The side walls of a power module's housing: they hold liquid silicone gel until it cures, carry the lid, and hold four control tabs. Datum is the heat sink and the module's centre.

The metal base is 106.4 x 61.4 mm with its top at z = 3.1. Bushes at (±46.5, ±24) have a 9.6 mm body, 2.6 mm high, under an 11 mm flange; M6 screws with 12 mm washers go there. Ceramics cover 73 x 56 mm in the middle, and terminals reach x = ±38.75. The gel stands at z = 18, swells when hot and needs its air vented.

A 2 mm lid plate lies with its top at z = 23 and ends at x = 42.3. Beyond it stand the tabs, 0.5 mm brass, at x = 47.7, y = ±8 and ±14, free from z = 23.5 to 31. Their receptacles measure 6.5 x 4 mm. Wires are soldered to the tabs' tails, at x = 40.5, from above. Pushing on takes 60 N. Plastic must be V-0; 100,000 a year.

Soldering and pouring both need access from above, so the frame is open there, and only the end with the two towers is roofed, to hold the tabs. It is injection moulded round the tabs in PBT-GF30 V0.

The outline is 105.8 x 60.8 mm, just inside the base. Walls start at 1.5 mm and thicken upwards to about 2 mm, because the inside drafts by 3° and the outside by 1°. That thickness gives the lid a ledge about 1 mm wide at z = 21, inside a raised rim. Along the foot, the inner edge is stepped back for a bead of sealant.

Corner recesses leave 6.5 mm round each screw's centre for its washer. The ears are 2.6 mm thick, level with the bushes' bodies, and their 10 mm holes allow for moulding scatter.

Each tower has a well of 7 x 10.4 mm for two receptacles, with a 2.5 mm floor that grips the tabs. A 5 mm long notch between the towers vents the gel space. One end wall has two shallow flutes, and a side wall a ring-shaped dimple, which needs a slide.

The model, in build123d:

```python
"""Frame."""

from math import radians, tan
from build123d import *

PLATE_L, PLATE_W, PLATE_T, PLATE_R = 106.4, 61.4, 3, 6
HOLE_X = 93
HOLE_Y = 48
FILM_T = 0.1
PLATE_TOP = FILM_T + PLATE_T
EAR_HOLE = 10
CORNERS = [(i * HOLE_X / 2, j * HOLE_Y / 2) for i in (-1, 1) for j in (-1, 1)]
FRAME_L, FRAME_W, DRAFT = 105.8, 60.8, 1
WALL, THIN_WALL, INNER_DRAFT = 2, 1.5, 3  # the walls thicken toward the lid's seat
EAR_TOP, DECK_TOP, TOWER_TOP = 5.7, 23, 26
DECK_END = FRAME_L / 2 - (DECK_TOP - PLATE_TOP) * tan(radians(DRAFT))
RECESS_R, CORNER_R, EDGE_R = 6.5, 1.5, 0.5
TOWER_X, TOWER_Y = 42.8, 3.5
WELL_L, WELL_W = 7, 10.4  # for two insulated receptacles
FLUTE_Y, FLUTE_W, FLUTE_H, FLUTE_DEPTH = 10.5, 2.5, 5.5, 0.25
MARK_X, MARK_Z, MARK_D, MARK_PIP, MARK_DEPTH = 35, 7.7, 3.4, 1.2, 0.5
RIM_W, BEAD_H = 0.9, 0.5  # the rim is stepped back inside for the sealing bead
SEAT_INSET = 1.4
SEAT_END = 42.5
VENT_L, VENT_W = 5, 0.5  # an unglued notch between the towers, which also clears the stub of the lid's gate
BLOCK_R = 0.8
LID_Z = DECK_TOP - WALL
TAB_W, TAB_T, TAB_L, TAB_HOLE, TAB_TIP, TAB_R = 2.8, 0.5, 7.5, 1.3, 1, 0.25
BEVEL_L, BEVEL = 0.7, 10
TAB_X, TAB_TOP, GATE_TAB_Y, SENSE_TAB_Y = 47.7, 31, 14, 8
SHANK_W, FLAG_X, TAIL_W, EYE_X, EYE_Z = 4, 42.3, 3.2, 40.5, 14.5  # the tail brings the solder eye out from under the tower
TAB_HOLES = ((0, -1.6, TAB_HOLE), (0, -8.75, 2), (EYE_X - TAB_X, EYE_Z - TAB_TOP, TAB_HOLE))  # from the tip, and diameter: detent; key for the plastic and solder eye
GAP = 1
PAD_OUT = 22
TRACK_W = 1.5
GATE_Y = PAD_OUT + GAP + TRACK_W / 2
SENSE_Y = GATE_Y + TRACK_W + GAP
LEADS = [(side * track, side * tab) for side in (-1, 1) for track, tab in ((GATE_Y, GATE_TAB_Y), (SENSE_Y, SENSE_TAB_Y))]
BUSHES = [Pos(x, y, PLATE_TOP) for x, y in CORNERS]
TABS = [Pos(TAB_X, y, TAB_TOP) for _, y in LEADS]


def downward(z):
    return Plane((0, 0, z), x_dir=(1, 0, 0), z_dir=(0, 0, -1))


def tab_corners():
    """Outline from the tip, as (x, z, radius): blade, shank in the well's floor, flag under it, and the tail with the eye."""
    flag, end, ceiling, low = FLAG_X - TAB_X, EYE_X - TAIL_W / 2 - TAB_X, LID_Z - TAB_TOP, EYE_Z - TAIL_W / 2 - TAB_TOP
    below = [(-TAB_W / 2, -TAB_L), (-SHANK_W / 2, -TAB_L), (-SHANK_W / 2, ceiling), (flag, ceiling), (flag, low + TAIL_W),
             (end, low + TAIL_W), (end, low), (SHANK_W / 2, low), (SHANK_W / 2, -TAB_L), (TAB_W / 2, -TAB_L)]
    return [(TAB_W / 2, 0, TAB_TIP), (-TAB_W / 2, 0, TAB_TIP), *[(x, z, TAB_R) for x, z in below]]


def make_control_tab(holes=TAB_HOLES):
    with BuildPart() as tab:
        with BuildSketch(Plane.XZ) as blank:
            Polygon(*[corner[:2] for corner in tab_corners()], align=None)
            fillet(blank.vertices().filter_by(lambda v: v.Y < -TAB_TIP), TAB_R)
            fillet(blank.vertices().group_by(Axis.Y)[-1], TAB_TIP)
            for x, z, size in holes:
                with Locations((x, z)):
                    Circle(size / 2, mode=Mode.SUBTRACT)
        extrude(amount=TAB_T / 2, both=True)
        for side in (-1, 1):  # lead-in on both faces
            split(bisect_by=Plane((0, side * TAB_T / 2, -BEVEL_L), z_dir=(0, side, tan(radians(BEVEL)))), keep=Keep.BOTTOM)
    return tab.part


def frame_plan(inset):
    """The outline with its four corner recesses, set in by inset."""
    with BuildSketch() as plan:
        Rectangle(FRAME_L - 2 * inset, FRAME_W - 2 * inset)
        size = 2 * (3 * RECESS_R + inset)
        with GridLocations(HOLE_X + 4 * RECESS_R, HOLE_Y + 4 * RECESS_R, 2, 2):
            RectangleRounded(size, size, RECESS_R + inset, mode=Mode.SUBTRACT)
        ends, sides = plan.vertices().group_by(Axis.X), plan.vertices().group_by(Axis.Y)
        fillet(ends[0] + ends[-1] + sides[0] + sides[-1], CORNER_R)
    return plan.sketch


def frame_body(inset, top, angle):
    with BuildPart() as body:
        extrude(Pos(Z=PLATE_TOP) * frame_plan(inset), top - PLATE_TOP)
        draft(body.faces().sort_by(Axis.Z)[1:-1], Plane.XY.offset(PLATE_TOP), angle)
    return body.part


def frame_room():
    with BuildPart() as room:
        add(frame_body(THIN_WALL, LID_Z, INNER_DRAFT))
        add(frame_body(RIM_W, PLATE_TOP + BEAD_H, DRAFT))
    return room.part


def deck(play):
    """The lid's plate, or without play its seat in the frame."""
    with BuildPart() as plate:
        extrude(Pos(Z=LID_Z) * frame_plan(SEAT_INSET + play), WALL)
        split(bisect_by=Plane.YZ.offset(SEAT_END - play), keep=Keep.BOTTOM)
    return plate.part


inserts = True

with BuildPart() as frame:
    # two towers, flush with the end wall and the corner recesses
    with BuildSketch(Plane.XY.offset(DECK_TOP)):
        with Locations((FRAME_L / 2, 0)), GridLocations(0, FRAME_W, 1, 2):
            RectangleRounded(FRAME_L - 2 * TOWER_X, FRAME_W - 2 * TOWER_Y, BLOCK_R)
    extrude(amount=TOWER_TOP - DECK_TOP, taper=DRAFT)
    with Locations((0, 0, DECK_TOP / 2)):
        Box(PLATE_L, PLATE_W, DECK_TOP)
    add(frame_body(0, TOWER_TOP, DRAFT), mode=Mode.INTERSECT)
    *_, rim, towers = frame.edges().filter_by(Plane.XY).group_by(Axis.Z)
    fillet(towers + rim.filter_by(lambda e: e.center().X < TOWER_X - EDGE_R), EDGE_R)
    # corner ears
    with BuildSketch(Plane.XY.offset(PLATE_TOP)):
        RectangleRounded(FRAME_L, FRAME_W, PLATE_R)
    extrude(amount=EAR_TOP - PLATE_TOP, taper=DRAFT)
    with Locations(BUSHES):
        Hole(EAR_HOLE / 2)
    add([frame_room(), deck(0)], mode=Mode.SUBTRACT)
    # vent at the end of the lid's seat
    with BuildSketch(Plane.XY.offset(LID_Z)), Locations((SEAT_END, 0)):
        Rectangle(2 * VENT_W, VENT_L)
    extrude(amount=WALL, mode=Mode.SUBTRACT)
    # wells round the tabs
    with BuildSketch(downward(TOWER_TOP)):
        with Locations((TAB_X, 0)), GridLocations(0, GATE_TAB_Y + SENSE_TAB_Y, 1, 2):
            RectangleRounded(WELL_L, WELL_W, EDGE_R)
    extrude(amount=TOWER_TOP - TAB_TOP + TAB_L, taper=DRAFT, mode=Mode.SUBTRACT)
    # flutes that rib the other end wall
    with BuildSketch(downward(DECK_TOP)):
        with Locations((-DECK_END, 0)), GridLocations(0, 2 * FLUTE_Y, 1, 2):
            Rectangle(2 * FLUTE_DEPTH, FLUTE_W)
    extrude(amount=FLUTE_H, taper=DRAFT, mode=Mode.SUBTRACT)
    # ring-shaped dimple in the near wall
    with BuildSketch(Plane.XZ.offset(FRAME_W / 2)):
        with Locations((MARK_X, MARK_Z)):
            Circle(MARK_D / 2)
            Circle(MARK_PIP / 2, mode=Mode.SUBTRACT)
    extrude(amount=-MARK_DEPTH, mode=Mode.SUBTRACT)
    if inserts:
        tab = make_control_tab()
        add([place * tab for place in TABS], mode=Mode.SUBTRACT)

result = frame.part
```
